- Closes the radio receiver's box on an outdoor camera buggy and houses its 2.4 GHz aerials.
- Datum: middle of the box's rim. The box is 58 x 44 mm outside with 5 mm corners and 2 mm walls.
- Bosses for 3 mm screws, 9 mm in diameter, stand in two opposite corners at (-24, -17) and (24, 17), with pilot holes 11 mm deep.
- A notch in the rim, 4 mm wide and 4 mm deep in the middle of the long side at -y, lets out a 2 mm lead to the camera head. The lid's lips must stay clear of it.
- The metal side frame next to the box rises up to 8 mm above its rim, apart from one taller upright at a corner. The aerials, about 31 mm long, must stand wholly above that 8 mm edge.
- The frame is 6 mm from the box's side.
- Splashes, grass and knocks, but no steady load.
- 20 a year.

The aerials need 8 + 31 = 39 mm at the least, and radio has to pass through the wall. That excludes metal. PA12 lets 2.4 GHz through, and twenty a year suits sintering from powder rather than a mould.

I make a dome 64 mm high with a 2 mm wall, so 62 mm are free inside and the aerials can stand with room for their bends. Left loose, limp aerials could sink below the 8 mm edge as the buggy jolts. So I fix each to the dome's inside with two dabs of neutral silicone, one round its foot and one near its tip, which cure before the lid is closed. The foot sits 12 mm above the rim, 4 mm clear of the edge, and the tip at 12 + 31 = 43 mm. The aerials then stay with the lid, so it may be lifted off only as far as their leads reach. It goes straight up for 40 mm on the box's own outline, then slopes in to 32 x 24 at the top, which sheds water and keeps the tall part slim.

At the two screw corners the dome is notched from 3 mm up, so a short screw and a plain driver reach the flange; the 2 mm wall follows round the notch inside. Lips on both long sides drop 2 mm into the box with 0.3 mm of play and locate the lid across its width before the screws go in.

The model, in build123d:

```python
"""Receiver lid. The receiver's aerials stand in its dome, fixed to its inside with silicone, above the metal of the frames."""

import math
from build123d import *

RECEIVER_BOX = (58, 44, 28)
LID_SCREWS = [(-24, -17), (24, 17)]
LID_SHOULDER, LID_H = 40, 64
Z = Vector(0, 0, 1)
CUT = Mode.SUBTRACT
SIDES = (-1, 1)
CLEAR = {2: 2.4, 2.5: 2.9, 3: 3.4, 4: 4.5, 5: 5.5}


def outline(points, plane=Plane.XY):
    """A sketch through points (u, v), or (u, v, radius) at a round corner."""
    with BuildSketch() as sketch:
        Polygon(*[p[:2] for p in points], align=None)
        for u, v, r in (p for p in points if len(p) == 3):
            fillet(sketch.vertices().sort_by_distance((u, v, 0))[0], r)
    face = sketch.face()
    return plane * (face if face.normal_at().Z > 0 else -face)


def block(xs, ys, zs, mode=Mode.ADD, r=0, along=Axis.Z):
    spans = [sorted(span) for span in (xs, ys, zs)]
    box = Solid.make_box(*(b - a for a, b in spans), Plane(origin=[a for a, b in spans]))
    add(box.fillet(r, box.edges().filter_by(along)) if r else box, mode=mode)


def rod(d, at, way, length, mode=Mode.ADD):
    add(Solid.make_cylinder(d / 2, length, Plane(origin=at, z_dir=way)), mode=mode)


w, l, wall = RECEIVER_BOX[0] / 2, RECEIVER_BOX[1] / 2, 2

def dome(inset):
    return [outline([(x, y, 5 - inset) for x, y in ((-a, -b), (a, -b), (a, b), (-a, b))], Plane.XY.offset(z))
            for a, b, z in ((w - inset, l - inset, 0), (w - inset, l - inset, LID_SHOULDER - inset / 3), (w - 13 - inset, l - 10 - inset, LID_H - inset))]

with BuildPart() as lid:
    loft(dome(0), ruled=True)
    for x, y in LID_SCREWS:  # open corners for the screws
        block((x - math.copysign(4.5, x), 2 * x), (y - math.copysign(4.5, y), 2 * y), (3, LID_H), CUT, r=4)
    with BuildPart(mode=CUT):
        loft(dome(wall), ruled=True)
        for x, y in LID_SCREWS:
            block((x - math.copysign(4.5 + wall, x), 2 * x), (y - math.copysign(4.5 + wall, y), 2 * y), (0, LID_H), CUT, r=6)
    for s in SIDES:  # lips that locate it
        extrude(outline([(s * y, z) for y, z in ((l - 4.3, -2), (l - 2.3, -2), (l - 2.3, 0), (l - 1, 0), (l - 1, 4), (l - 4.3, 2))], Plane.YZ.offset(4)), 10)
    for x, y in LID_SCREWS:
        rod(CLEAR[3], (x, y, 0), Z, 3, CUT)

result = lid.part
```
